At the back of a servo motor, one piece closes the body tube, carries the rear bearing and houses a tachometer. Taking the tube's rear face as zero and rearward as plus, it centres in an 89 mm bore over 10 mm, meets a 2.5 mm dowel at radius 47, 225 degrees from the top (all angles count clockwise as seen from the motor's front), and holds a sliding 12 x 32 x 10 bearing from -10 to 0 with a wave washer 1.6 mm high behind it (77 N across, 50 N along); four M5 bolts on a 77 mm circle reach +2.5 and pull 3 kN each. The tachometer stator, 70.93 mm across, sits at +13 on three M3 studs at radius 31.5 (40, 160 and 280 degrees), with end turns reaching 5.5 mm ahead of it, a cable plug of 5.5 x 3.5 mm section passes at radius 29.5, 336 degrees, and at +45 an adapter with a 72.93 mm spigot is held by four M3 screws on an 80.5 mm circle, from 72 degrees; 1,500 a year, IP65.

I cast bearing hub and tachometer cup as one piece in A356, so that turning both sides ties the two together. It is poured cup down through a riser on the hub, with cooled inserts at the four bolt bosses.

The bosses start 10 mm ahead of the tube face. The M5 bolts thus engage over 11 mm, more than twice their diameter, which aluminium needs for repeated tightening at 3 kN. Those threads are blind. The bearing bore leaves 0.015 mm of play, so the wave washer can push the outer ring along.

Inside the cup the floor lies at 6 mm and three posts rise to 13. The tachometer's end turns reach down to 7.5, so they clear the floor by 1.5 mm. The cable hole is 8 mm wide, because the plug measures 6.5 mm across its corners. An O-ring groove in the 88.93 mm spigot seals the tube.

The model, in FreeCAD:

```python
"""Rear shield."""

import math
import FreeCAD as App
import Part
from FreeCAD import Vector

REAR_SHIELD_AT = 156
ADAPTER_AT = 201
TACHO_AT = 169
SPIGOT_PLAY = 0.07  # on the diameter of every spigot
LEAD_IN = 0.5
GROOVE_W = 2.1
GROOVE_DEPTH = 1.15
DRAFT = 2
PITCH = {2.5: 0.45, 3: 0.5, 4: 0.7, 5: 0.8}
QUARTERS = (0, 90, 180, 270)
DOWEL_R = 47
DOWEL_ANGLE = 225
DOWEL_HOLE = (2.7, 4)
TIE_CIRCLE = 77
TIE_D = 5
BODY_D = 101
BODY_R = BODY_D / 2
REAR_BORE, REAR_SPIGOT_L = 89, 10
LEAD_ANGLE = 24
RIM_T = 6
CUP_D, CUP_BORE = 88, 73
CUP_L = ADAPTER_AT - REAR_SHIELD_AT
REAR_BEARING = (12, 32, 10, 7, 5.95)  # 6201
REAR_BEARING_PLAY = 0.015  # its outer ring slides
WAVE_WASHER = (26.4, 31.6, 0.4, 1.6)  # bore, outside, sheet, working height
LIP_BORE = 25
REAR_HUB_D, REAR_RIM_D, TIE_BOSS_D, TIE_THREAD = 43, 79, 12, 14.5
WELL_D, POST_R, POST_W, POST_ANGLES = 68, 26, 9, (40, 160, 280)  # three posts carry the tachometer
TACHO_SEAT, TACHO_SEAT_L = 71, 6  # it centres the tachometer by its ears
STUD_R = 31.5
CABLE_R = 29.5
CABLE_HOLE = 8
REAR_GROOVE_AT = -6
SET_SCREW_ANGLE = 27
ADAPTER_SCREW_CIRCLE = 80.5
ADAPTER_THREAD = 7.5
ADAPTER_SCREW_ANGLE = SET_SCREW_ANGLE + 45
ORIGIN, UP, DOWN = Vector(0, 0, 0), Vector(0, 0, 1), Vector(0, 0, -1)
FLIP = App.Placement(ORIGIN, App.Rotation(Vector(1, 0, 0), 180))


def tan(degrees):
    return math.tan(math.radians(degrees))


def polar(r, angle, z=0):
    return Vector(r * math.cos(math.radians(angle)), r * math.sin(math.radians(angle)), z)


def axial(z, angle=0, r=0):
    """A place whose z runs along the shaft."""
    return App.Placement(polar(r, angle, z), App.Rotation(UP, angle))


def placed(shape, place):
    return shape.transformed(place.toMatrix())


def turned(points):
    """A turned piece, from the (radius, z) corners of its half section."""
    corners = [Vector(r, 0, z) for r, z in points]
    return Part.Face(Part.makePolygon(corners + corners[:1])).revolve(ORIGIN, UP, 360)


def band(inner_r, outer_r, z0, z1):
    return turned([(inner_r, z0), (outer_r, z0), (outer_r, z1), (inner_r, z1)])


def ring_groove(bore, z):
    """An O-ring groove on the spigot that enters this bore."""
    return band(bore / 2 - GROOVE_DEPTH, bore / 2, z, z + GROOVE_W)


def drilled_depth(d, thread):
    """Depth of the core hole under a blind thread."""
    return thread + 2.5 * PITCH[d]


def tapped(d, thread):
    """A blind tapped hole, down from z = 0."""
    core, depth = (d - PITCH[d]) / 2, drilled_depth(d, thread)
    return turned([(0, 0), (d / 2, 0), (d / 2, -thread), (core, -thread), (core, -depth), (0, -depth - core / tan(59))])


def outline(arcs, z, grow):
    """A closed counterclockwise outline at height z, grown outward.

    Each arc is (distance of its centre, angle of its centre, radius, start angle, end angle);
    straight lines join the arcs that don't meet.
    """
    runs = []
    for centre_r, centre_angle, r, start, end in arcs:
        centre = polar(centre_r, centre_angle, z)
        r += math.copysign(grow, end - start)  # clockwise arcs are hollow
        runs.append([centre + polar(r, a) for a in (start, (start + end) / 2, end)])
    edges = []
    for run, following in zip(runs, runs[1:] + runs[:1]):
        edges.append(Part.Arc(*run).toShape())
        if run[-1].distanceToPoint(following[0]) > 1e-6:
            edges.append(Part.LineSegment(run[-1], following[0]).toShape())
    return Part.Wire(edges)


def drafted(arcs, height, angle):
    """An outline raised from z = 0, widening by the draft angle as it goes."""
    return Part.makeLoft([outline(arcs, 0, 0), outline(arcs, height, height * tan(angle))], True, True)


def floor_rounded(core, radius):
    """Round the edges of the floor at z = 0."""
    return core.makeFillet(radius, [e for e in core.Edges if abs(e.CenterOfMass.z) < 1e-4])


REAR_SPIGOT_R = (REAR_BORE - SPIGOT_PLAY) / 2
REAR_SEAT_R = (REAR_BEARING[1] + REAR_BEARING_PLAY) / 2
POST_TOP = TACHO_AT - REAR_SHIELD_AT
TACHO_SEAT_END = POST_TOP + TACHO_SEAT_L
REAR_SEAT = [(REAR_SEAT_R + LEAD_IN, -REAR_SPIGOT_L), (REAR_SEAT_R, -REAR_SPIGOT_L + LEAD_IN), (REAR_SEAT_R, WAVE_WASHER[3]), (LIP_BORE / 2, WAVE_WASHER[3]), (LIP_BORE / 2, RIM_T + 1)]
REAR_SPIGOT = [(REAR_SPIGOT_R - LEAD_IN, -REAR_SPIGOT_L), (REAR_SPIGOT_R, -REAR_SPIGOT_L + LEAD_IN), (REAR_SPIGOT_R, 0), (BODY_R - LEAD_IN, 0), (BODY_R, LEAD_IN)]
CUP_SKIN = [(CUP_D / 2 - LEAD_IN, CUP_L), (CUP_D / 2, CUP_L - LEAD_IN), (CUP_D / 2, RIM_T), (BODY_R - LEAD_IN, RIM_T), (BODY_R, RIM_T - LEAD_IN)]
CUP_INSIDE = [(CUP_BORE / 2 + 0.4, CUP_L), (CUP_BORE / 2, CUP_L - 1.2), (CUP_BORE / 2, TACHO_SEAT_END + 1.5), (TACHO_SEAT / 2, TACHO_SEAT_END), (TACHO_SEAT / 2, POST_TOP), (POST_R - 1, POST_TOP)]


def rear_pocket():
    """The ring pocket round the rear bearing's hub, with four bosses for the tie bolts"""
    corner = 3
    rim_r, boss_r, boss_at = REAR_RIM_D / 2, TIE_BOSS_D / 2, TIE_CIRCLE / 2
    corner_at = rim_r - corner
    x = (corner_at**2 + boss_at**2 - (boss_r + corner) ** 2) / (2 * boss_at)
    y = math.sqrt(corner_at**2 - x**2)
    side = math.degrees(math.atan2(y, x))
    touch = math.degrees(math.atan2(y, x - boss_at))
    rim = []
    for a in QUARTERS:
        rim += [
            (corner_at, a - side, corner, a - side, a + 180 - touch),
            (boss_at, a, boss_r, a + 360 - touch, a + touch),
            (corner_at, a + side, corner, a + touch - 180, a + side),
            (0, 0, rim_r, a + side, a + 90 - side),
        ]
    depth = REAR_SPIGOT_L + 2
    hub = Part.makeCone(REAR_HUB_D / 2, REAR_HUB_D / 2 - depth * tan(DRAFT), depth)
    pocket = drafted(rim, depth, DRAFT).cut(hub)
    return placed(floor_rounded(pocket, 2), FLIP)


def tacho_well():
    """The floor of the tachometer cup, between three posts"""
    corner = 2.5
    well_r, half_w = WELL_D / 2, (POST_W + 1) / 2
    corner_at = well_r - corner
    side = math.degrees(math.asin((half_w + corner) / corner_at))
    post_at = math.hypot(POST_R + corner, half_w - corner)
    post_side = math.degrees(math.atan2(half_w - corner, POST_R + corner))
    floor = []
    for a in POST_ANGLES:
        floor += [
            (corner_at, a - side, corner, a - side, a + 90),
            (post_at, a - post_side, corner, a - 90, a - 180),
            (post_at, a + post_side, corner, a + 180, a + 90),
            (corner_at, a + side, corner, a - 90, a + side),
            (0, 0, well_r, a + side, a + 120 - side),
        ]
    well = floor_rounded(drafted(floor, POST_TOP - RIM_T + 2, DRAFT), 1)
    return placed(well, axial(RIM_T))


shield = turned([*REAR_SEAT[::-1], *REAR_SPIGOT, *CUP_SKIN[::-1], *CUP_INSIDE])
shield = shield.cut(rear_pocket()).cut(tacho_well())
shield = shield.cut(ring_groove(REAR_BORE, REAR_GROOVE_AT))
for a in QUARTERS:
    shield = shield.cut(placed(tapped(TIE_D, TIE_THREAD), axial(-REAR_SPIGOT_L, a, TIE_CIRCLE / 2) * FLIP))
for a in POST_ANGLES:
    shield = shield.cut(Part.makeCylinder(3 / 2, POST_TOP + 1, polar(STUD_R, a, POST_TOP), DOWN))  # M3
for a in QUARTERS:
    shield = shield.cut(placed(tapped(3, ADAPTER_THREAD), axial(CUP_L, ADAPTER_SCREW_ANGLE + a, ADAPTER_SCREW_CIRCLE / 2)))
shield = shield.cut(Part.makeCylinder(CABLE_HOLE / 2, RIM_T + 1, polar(CABLE_R, -LEAD_ANGLE)))
shield = shield.cut(Part.makeCylinder(DOWEL_HOLE[0] / 2, DOWEL_HOLE[1], polar(DOWEL_R, DOWEL_ANGLE)))

result = shield.removeSplitter()
Part.show(result)
```
